This saddle carries 88 kg along a linear axis, passing under a fixed roof. Sizes are from its middle and the machine bed. Four guide blocks, 34 wide and 57 long, stand at x ±31, y ±39, tops at height 40, each with M4 on 26 x 26. A nut bracket 40 wide meets it at height 61.5: M5 at (−10, 0), (13, ±13), (24, 0), 4 mm dowels at (3, −13), (24, 13), peak thrust 2,080 N. Flags hang there from M3 at (39 and 53, −5.5) and (−39 and −53, 5.5). The payload bolts on at height 78: M6 at (±48, ±61.5), 6 mm dowels at (0, ±61.5). The roof is 102 wide, its underside at 73.5 in the middle, 66 at y ±30 to 40, and 62 at the edges. Base walls end at height 42, from y 57.5 outward. A 6 mm grease pipe enters from +y at x 4, height 53.5. Buffers strike at y ±35, height 49. 600 a year.

The load must get round the roof, so the saddle spreads below it and rises outside in two bars 11.5 mm thick. That shape is constant along the travel. I extrude it in 6063-T6 and mill the pads, lips, roof and bar tops. At 122 mm long it covers the guide blocks.

The wings are 18 mm thick over the blocks and pass 2 mm above the base walls and 4 mm under the roof's edges. A hump to 70.5 in the middle leaves 9 mm of metal over the bracket. Its dowels take the thrust: 2,080 / (2 × 12.6) = 83 MPa.

Two lips reach 3 mm down between the guide blocks. The −y one is the datum and is pressed against its blocks; the other has 0.3 mm of play, so the saddle cannot jam between the rails. The screws to guide blocks, bracket and flags go in from above, with sunk heads. The M6 threads in the bars are 12 mm deep.

The model, in FreeCAD:

```python
"""Carriage."""

import math
import FreeCAD as App
import Part
from FreeCAD import Vector

TAP_DRILL = {3: 2.5, 4: 3.3, 5: 4.2, 6: 5}
CLEARANCE = {3: 3.4, 4: 4.5, 5: 5.5, 6: 6.6}
COUNTERBORE = {3: 6.2, 4: 7.5, 5: 9, 6: 11}
DRILL_PAST = 3  # a tap drill goes so far past the thread
REAM_STOCK, REAM_PAST = 0.2, 1  # the drill before a reamer is so much smaller, and goes so far past it
LEAD_IN = 0.5  # chamfer at dowel holes and lips
WIDTH = 135
SEAT_Z = 16  # rail seats
TIP_R = 0.5
RAIL_Y = 39
GUIDE_W = 34
GUIDE_H = 24
GUIDE_HOLES = 26
GUIDE_SPAN = 62
GUIDE_TOP = SEAT_Z + GUIDE_H
CARRIAGE_L = 122
BAR_T, BAR_Z, BAR_CHAMFER = 11.5, 78, 1
BAR_HOLE_Y, BAR_PITCH = 61.5, 48
BAR_THREAD, BAR_DOWEL_D, BAR_DOWEL_DEEP = 12, 6, 10  # M6 and H7 for the user's plate
WING_Z = (44, 58)
GROOVE_Z, GROOVE = 52, 3
HUMP_Y, HUMP_Z = 19.5, 70.5
CHANNEL_W, ROOF_Z = 41, 61.5
GUIDE_SINK_Z, ROOF_SINK_Z, FLAG_SINK_Z = 51, 65, 66.5
DATUM_H, DATUM_PLAY = 3, 0.3  # lips between the guide blocks: the -y one is the datum, the other has this play
OUTER_R = 2
DOWEL_SLIP = 0.02
NUT_X = -17  # the nut bracket's -x face, from the carriage's middle; its screws and dowels count from there
BRACKET_SCREWS = [(7, 0), (30, -13), (30, 13), (41, 0)]
BRACKET_DOWELS, BRACKET_DOWEL = [(20, -13), (41, 13)], (4, 12)  # ISO 2338; they pass the thrust to the carriage
NIPPLE_M = 6
NIPPLE_X, NIPPLE_Z = 4, 53.5  # from the carriage's middle; high
SENSOR_Y = 14
FLAG_L = 26
FLAG_HOLE = 8.5
FLAG_PITCH = 14
FLAG_TIP = CARRIAGE_L / 2 - 2  # the flags stay behind the carriage's ends
GUIDES = [(end * GUIDE_SPAN / 2, side * RAIL_Y) for side in (-1, 1) for end in (-1, 1)]
GUIDE_SCREWS = [(x + u * GUIDE_HOLES / 2, y + v * GUIDE_HOLES / 2) for x, y in GUIDES for u in (-1, 1) for v in (-1, 1)]
ROOF_SCREWS = [(NUT_X + x, y) for x, y in BRACKET_SCREWS]
ROOF_DOWELS = [(NUT_X + x, y) for x, y in BRACKET_DOWELS]
GUIDE_SIDE = RAIL_Y - GUIDE_W / 2  # the blocks' inner faces
BAR_SCREWS = [(end * BAR_PITCH, side * BAR_HOLE_Y) for side in (-1, 1) for end in (-1, 1)]
BAR_DOWELS = [(0, side * BAR_HOLE_Y) for side in (-1, 1)]
FLAG_X = FLAG_TIP - FLAG_L / 2
FLAG_SCREWS = [(end * FLAG_X + k * FLAG_PITCH / 2, -end * (SENSOR_Y - FLAG_HOLE)) for end in (-1, 1) for k in (-1, 1)]
DOWN, UP = Vector(0, 0, -1), Vector(0, 0, 1)


def both_sides(half):
    """The corners of a symmetric outline, from those of its +y half, counted from the bottom up."""
    return [*half, *[(-y, z) for y, z in reversed(half)]]


def level(z, places):
    """Places (x, y) on the level face at z."""
    return [Vector(x, y, z) for x, y in places]


def corners(shape, *places):
    """The lengthwise edges of a symmetric extrusion at these places (y, z) and their mirror images."""
    return [
        e for e in shape.Edges
        if e.BoundBox.XLength > 1
        and any(math.dist((abs(e.CenterOfMass.y), e.CenterOfMass.z), place) < 0.01 for place in places)
    ]


def bore(place, d, deep, lead_in=0, way=DOWN):
    """A plain hole into the face, with a lead-in if asked."""
    hole = Part.makeCylinder(d / 2, deep, place, way)
    if lead_in:
        hole = hole.fuse(Part.makeCone(d / 2 + lead_in, d / 2, lead_in, place, way))
    return hole


def tapped_hole(place, m, deep):
    """A blind thread, and its tap drill's hole beyond it."""
    thread = Part.makeCylinder(m / 2, deep, place, DOWN)
    pilot = Part.makeCylinder(TAP_DRILL[m] / 2, deep + DRILL_PAST, place, DOWN)
    return thread.fuse(pilot)


def reamed_hole(place, d, deep):
    """A blind dowel hole with its lead-in, and its drill's hole beyond it."""
    pilot = Part.makeCylinder((round(d) - REAM_STOCK) / 2, deep + REAM_PAST, place, DOWN)
    return bore(place, d, deep, LEAD_IN).fuse(pilot)


def carriage_body():
    """The saddle with its two bars."""
    side, bar, channel = WIDTH / 2, WIDTH / 2 - BAR_T, CHANNEL_W / 2
    groove = [(side, GROOVE_Z - GROOVE / 2), (side - GROOVE, GROOVE_Z - GROOVE / 2), (side - GROOVE, GROOVE_Z + GROOVE / 2), (side, GROOVE_Z + GROOVE / 2)]
    tip = GUIDE_TOP - DATUM_H
    lip = [(channel, tip), (GUIDE_SIDE - LEAD_IN, tip), (GUIDE_SIDE, tip + LEAD_IN), (GUIDE_SIDE, GUIDE_TOP)]
    under = [(channel, ROOF_Z), *lip, (bar, GUIDE_TOP), (bar, WING_Z[0]), (side, WING_Z[0])]
    over = [(bar, WING_Z[1]), (HUMP_Y + HUMP_Z - WING_Z[1], WING_Z[1]), (HUMP_Y, HUMP_Z)]
    outline = both_sides([*under, *groove, (side, BAR_Z), (bar, BAR_Z), *over])
    points = [Vector(-CARRIAGE_L / 2, y, z) for y, z in outline]
    section = Part.Face(Part.makePolygon(points + points[:1]))
    body = section.extrude(Vector(CARRIAGE_L, 0, 0))
    body = body.makeFillet(OUTER_R, corners(body, *over[1:]))
    return body.makeFillet(TIP_R, corners(body, lip[0], *under[-2:], *groove))


carriage = carriage_body()
carriage = carriage.makeChamfer(BAR_CHAMFER, [e for e in carriage.Edges if e.CenterOfMass.z > BAR_Z - 0.01])
carriage = carriage.cut(Part.makeBox(
    CARRIAGE_L, 2 * DATUM_PLAY, DATUM_H,
    Vector(-CARRIAGE_L / 2, GUIDE_SIDE - DATUM_PLAY, GUIDE_TOP - DATUM_H),
))

holes = [tapped_hole(p, 6, BAR_THREAD) for p in level(BAR_Z, BAR_SCREWS)]
holes += [reamed_hole(p, BAR_DOWEL_D, BAR_DOWEL_DEEP) for p in level(BAR_Z, BAR_DOWELS)]
for p in level(HUMP_Z, GUIDE_SCREWS):
    holes.append(bore(p, COUNTERBORE[4], HUMP_Z - GUIDE_SINK_Z))
    holes.append(bore(p, CLEARANCE[4], HUMP_Z - GUIDE_TOP))
for p in level(HUMP_Z, ROOF_SCREWS):
    holes.append(bore(p, COUNTERBORE[5], HUMP_Z - ROOF_SINK_Z))
    holes.append(bore(p, CLEARANCE[5], HUMP_Z - ROOF_Z))
for p in level(ROOF_Z, ROOF_DOWELS):
    holes.append(bore(p, BRACKET_DOWEL[0] + DOWEL_SLIP, HUMP_Z - ROOF_Z, LEAD_IN, UP))
for p in level(HUMP_Z, FLAG_SCREWS):
    holes.append(bore(p, COUNTERBORE[3], HUMP_Z - FLAG_SINK_Z))
    holes.append(bore(p, CLEARANCE[3], HUMP_Z - ROOF_Z))
holes.append(bore(Vector(NIPPLE_X, WIDTH / 2, NIPPLE_Z), CLEARANCE[NIPPLE_M], (WIDTH - CHANNEL_W) / 2, way=Vector(0, -1, 0)))

result = carriage.cut(holes).removeSplitter()
Part.show(result)
```
